The torque of a tap collet's clutch is set by screwing this part against a stack of disc springs. All depths are from the casing's front edge.
- Casing thread: M33 × 1, 5 mm long from the edge. Behind it, at 6.5 mm, a 45 degree cone narrows from 33.3 to 32 mm and serves as the end stop.
- Springs: a 30.5 mm rim bears on the rear face, 6.55 mm deep at the middle setting. The stop must act 0.8 mm further in.
- Thrust: up to 1,180 N.
- An 18.99 mm shaft turns through the middle; grease should stay behind the part.
- Lock: a 1 mm wire leg, 2.4 mm deep, pointing inward to a radius of 14.2 mm. It comes through either of two holes 67.5 degrees apart. Sixteen settings a turn are needed.
- Turned with a pin spanner from the front.

The load is mostly thread and face pressure, so 42CrMo4 turned from tube will do, with the notches milled.

Eight notches stand 45 degrees apart. The lock holes are one and a half of these apart, which makes sixteen settings. Each notch is 1.5 mm wide for the 1 mm wire, reaches in to a radius of 13.5 mm and is 3.5 mm deep from the front. The wire still enters with the nut at its stop, or 0.65 turn out from the middle setting.

The nut is 6.5 mm long, so at the middle setting its front lies just inside the casing's edge. Its 0.7 mm rear chamfer meets the 45 degree cone after 0.8 mm of travel.

The 19.2 mm bore leaves a gap of 0.1 mm around the shaft to hold the grease. Two 2.5 mm spanner holes on a 27 mm circle sit midway between notches.

The part in build123d (millimetres):

```python
"""Adjusting nut. Z runs inward from the nut's own front face, not from the casing's edge."""

from build123d import *

EDGE = 0.3
THREAD_D = 33
NUT_L, NUT_BORE, NUT_CHAMFER, NUT_RECESS_D, NUT_RECESS_L = 6.5, 19.2, 0.7, 22.5, 1.5
NOTCHES, NOTCH_W, NOTCH_L, NOTCH_DEPTH = 8, 1.5, 3, 3.5
SPANNER_D, SPANNER_CIRCLE, SPANNER_DEPTH = 2.5, 27, 3
STANDING = (Align.CENTER, Align.CENTER, Align.MIN)


def at(*points):
    """The corners of the sketch that lie at these points."""
    return [vertices().sort_by_distance(point)[0] for point in points]


r, bore, recess = THREAD_D / 2, NUT_BORE / 2, NUT_RECESS_D / 2
with BuildPart() as nut:
    with BuildSketch(Plane.XZ):
        Polygon((recess, 0), (r, 0), (r, NUT_L), (bore, NUT_L), (bore, NUT_RECESS_L), (recess, NUT_RECESS_L), align=None)
        chamfer(at((r, 0), (r, NUT_L)), NUT_CHAMFER)
        chamfer(at((recess, 0), (bore, NUT_L)), EDGE)
    revolve(axis=Axis.Z)
    with BuildSketch(), PolarLocations(r, NOTCHES):
        SlotOverall(2 * NOTCH_L, NOTCH_W)
    extrude(amount=NOTCH_DEPTH, mode=Mode.SUBTRACT)
    with PolarLocations(SPANNER_CIRCLE / 2, 2, 180 / NOTCHES):
        Cylinder(SPANNER_D / 2, SPANNER_DEPTH, align=STANDING, mode=Mode.SUBTRACT)

result = nut.part
```
